Conductor joining the underside of thyristor 1 to the top of thyristor 2 and to a screw terminal. Datum: sink face, module centre, mm.

- Lower contact: between flat 20 diameter faces at (-14.5, 0), underside z = 6.83.
- Upper contact: on a 17 diameter disc with a 3.9 bore at (14.5, 0), underside z = 10.83.
- 2.7 kN through each contact; a height error upsets the force.
- An insulated gate contact fills the upper bore and leaves outward, 2.9 wide, at 25° from +x. A thin cathode lead is soldered nearby.
- Terminal: M6 at (-23, 0), underside z = 29, pad up to 15 wide. It stands upright through a cover slot from y = -12.6 to -15.0, then is folded over a radius of 2. Fold scatter is 0.5.
- Guides 13.3 apart at the riser.
- 250 A rms between thyristors, 355 A rms at the terminal: each thyristor carries 160 A mean, in half sines.
- Make 20,000 a year.

Copper 2 mm thick carries the current and still folds by hand tool at a radius of one thickness. The riser is 13 mm wide: 355 A over 26 mm² is 14 A/mm². The link is 11 mm wide and runs at 11 A/mm².

Between the contacts the link climbs 4 mm through two 50 degree bends. A progressive die makes them and coins the step to height, since an error there shifts force from one stack to the other. Nickel plating keeps the dry contact faces clean.

The upper foot is 18 mm across, covering its disc. A 3.1 mm slot lets the gate contact out, and an ear with a 1.7 mm hole takes the cathode lead outside the clamped area. The terminal hole is oblong, 6.6 x 7.2 mm, so fold scatter does not block the screw.

CAD program (CadQuery, mm):

```python
"""Common strap. Terminal 1: under the first chip, then cranked up on to the second. The crank is coined to height, and soft enough to bed.

The origin is the middle of the lower contact's underside, (-14.5, 0, 6.83) in the brief; x and y point the opposite way to the brief's.
"""

from math import cos, hypot, radians, sin, sqrt
import cadquery as cq

CORNER_R = 0.6
DECK_Z = 29
BASE_T = 5
PITCH, TERMINAL_W, TERMINAL_END, TERMINAL_R = 23, 15, 11.5, 1.2
STRAP_T, RISER_W, RISER_Y, BEND_R, NECK_L = 2, 13, 12.7, 2, 0.5
TERMINAL_HOLE = 6.6
TERMINAL_SLOT = 7.2
STACK_X = 14.5
INSULATOR_T = 0.63
BLOCK_D = 20
BLOCK_T = 1.2
ANODE_T = 0.6
CHIP_T = 0.4
CATHODE_T = 1
UPPER_R = 9
TONGUE_ANGLE = 30
LINK_W = 11
CRANK_ANGLE = 50
SOLDER_ANGLE, SOLDER_R, SOLDER_EAR_W, SOLDER_HOLE = -42, 11.6, 5.2, 1.7
GATE_BORE = 3.9
GATE_SLOT = 3.1
GATE_ANGLES = (-30, 25)
FOLD_Y = RISER_Y - BEND_R
BLOCK_Z = BASE_T + INSULATOR_T
LOWER_Z = BLOCK_Z + BLOCK_T
CHIP_Z = LOWER_Z + STRAP_T + ANODE_T
GATE_Z = CHIP_Z + CHIP_T
UPPER_Z = GATE_Z + CATHODE_T
CRANK_R = BEND_R + STRAP_T / 2
CRANK_FLAT = (UPPER_Z - LOWER_Z - 2 * CRANK_R * (1 - cos(radians(CRANK_ANGLE)))) / sin(radians(CRANK_ANGLE))
CRANK_X = CRANK_R * sin(radians(CRANK_ANGLE)) + CRANK_FLAT / 2 * cos(radians(CRANK_ANGLE))
LINK_L = STACK_X - CRANK_X


def at_corner(x, y):
    return cq.selectors.NearestToPointSelector((x, y, STRAP_T / 2))


def elbow(width, angle=90):
    """A strap's bend: it leaves the origin toward +y and turns up."""
    axis_z = STRAP_T + BEND_R
    return (
        cq.Workplane("XZ")
        .moveTo(0, STRAP_T / 2)
        .rect(width, STRAP_T)
        .revolve(angle, (0, axis_z, 0), (1, axis_z, 0))
    )


def common_foot():
    """Lies under a chip, with a tongue out to the riser at +y, and the link that leads, toward -x, to the crank."""
    near, far = PITCH - STACK_X - RISER_W / 2, PITCH - STACK_X + RISER_W / 2
    r, across, along = BLOCK_D / 2, cos(radians(TONGUE_ANGLE)), sin(radians(TONGUE_ANGLE))
    knee, root = (far, (far * across - r) / along), (near, r)
    link_root = sqrt(BLOCK_D**2 - LINK_W**2) / 2
    return (
        cq.Workplane("XY")
        .moveTo(r * across, -r * along)
        .lineTo(*knee)
        .lineTo(far, FOLD_Y)
        .lineTo(near, FOLD_Y)
        .lineTo(*root)
        .lineTo(0, r)
        .threePointArc((-r * along, r * across), (-link_root, LINK_W / 2))
        .lineTo(-LINK_L, LINK_W / 2)
        .lineTo(-LINK_L, -LINK_W / 2)
        .lineTo(-link_root, -LINK_W / 2)
        .threePointArc((0, -r), (r * across, -r * along))
        .close()
        .extrude(STRAP_T)
        .edges(at_corner(*knee))
        .fillet(2 * STRAP_T)
        .edges(at_corner(*root))
        .fillet(CORNER_R)
        .edges(at_corner(-link_root, -LINK_W / 2) + at_corner(-link_root, LINK_W / 2))
        .fillet(STRAP_T)
    )


def upper_foot(tongue, turn):
    """Lies on a cathode disc. The gate lead leaves by its slot, and the cathode lead is soldered in its ear."""
    gate = cq.Workplane("XY").transformed(rotate=(0, 0, turn))
    ear = cq.Workplane("XY").transformed(rotate=(0, 0, turn + SOLDER_ANGLE))
    ear_l = SOLDER_R + SOLDER_EAR_W / 2
    return (
        ear.circle(UPPER_R)
        .extrude(STRAP_T)
        .union(ear.center(ear_l / 2, 0).slot2D(ear_l, SOLDER_EAR_W).extrude(STRAP_T, combine=False))
        .union(tongue)
        .edges("|Z")
        .filter(lambda e: abs(hypot(e.Center().x, e.Center().y) - UPPER_R) < 0.01)
        .fillet(STRAP_T / 2)
        .cut(gate.circle(GATE_BORE / 2).extrude(STRAP_T, combine=False))
        .cut(gate.box(UPPER_R + 1, GATE_SLOT, STRAP_T, centered=(False, True, False), combine=False))
        .cut(ear.center(SOLDER_R, 0).circle(SOLDER_HOLE / 2).extrude(STRAP_T, combine=False))
    )


def link_foot():
    """On the second chip, with the link that leads, toward -x, to the crank."""
    link = cq.Workplane("XY", origin=(-LINK_L / 2, 0, 0)).box(LINK_L, LINK_W, STRAP_T, centered=(True, True, False))
    return upper_foot(link, GATE_ANGLES[1])


def terminal_pad():
    """A strap's end about its screw, with a neck toward the fold at +y. Its oblong hole takes up the scatter of the fold."""
    on_edge = (True, False, False)
    return (
        cq.Workplane("XY", origin=(0, -TERMINAL_END, 0))
        .box(TERMINAL_W, TERMINAL_END + FOLD_Y - NECK_L, STRAP_T, centered=on_edge)
        .edges("|Z and <Y")
        .fillet(TERMINAL_R)
        .union(cq.Workplane("XY").box(RISER_W, FOLD_Y, STRAP_T, centered=on_edge))
        .cut(cq.Workplane("XY").slot2D(TERMINAL_SLOT, TERMINAL_HOLE, 90).extrude(STRAP_T))
    )


def riser(foot_z):
    """Bend, upright and terminal of a strap, at +y. It is stamped straight, and folded over the cover after fitting."""
    high = DECK_Z - foot_z - STRAP_T - 2 * BEND_R
    fold_z = DECK_Z - BEND_R - foot_z
    return (
        cq.Workplane("XY", origin=(0, RISER_Y, STRAP_T + BEND_R))
        .box(RISER_W, STRAP_T, high, centered=(True, False, False))
        .union(elbow(RISER_W).translate((0, FOLD_Y, 0)))
        .union(elbow(RISER_W).rotate((0, 0, 0), (1, 0, 0), 90).translate((0, RISER_Y + STRAP_T, fold_z)))
        .union(terminal_pad().translate((0, 0, DECK_Z - foot_z)))
    )


rise = UPPER_Z - LOWER_Z
crank_bend = elbow(LINK_W, CRANK_ANGLE).rotate((0, 0, 0), (0, 0, 1), 90)
crank_flat = (
    cq.Workplane("XY")
    .box(CRANK_FLAT, LINK_W, STRAP_T)
    .rotate((0, 0, 0), (0, 1, 0), CRANK_ANGLE)
    .translate((-STACK_X, 0, (rise + STRAP_T) / 2))
)

result = (
    common_foot()
    .union(riser(LOWER_Z).translate((PITCH - STACK_X, 0, 0)))
    .union(crank_bend.translate((CRANK_X - STACK_X, 0, 0)))
    .union(crank_flat)
    .union(crank_bend.rotate((0, 0, 0), (0, 1, 0), 180).translate((-CRANK_X - STACK_X, 0, rise + STRAP_T)))
    .union(link_foot().rotate((0, 0, 0), (0, 0, 1), 180).translate((-2 * STACK_X, 0, rise)))
)
```
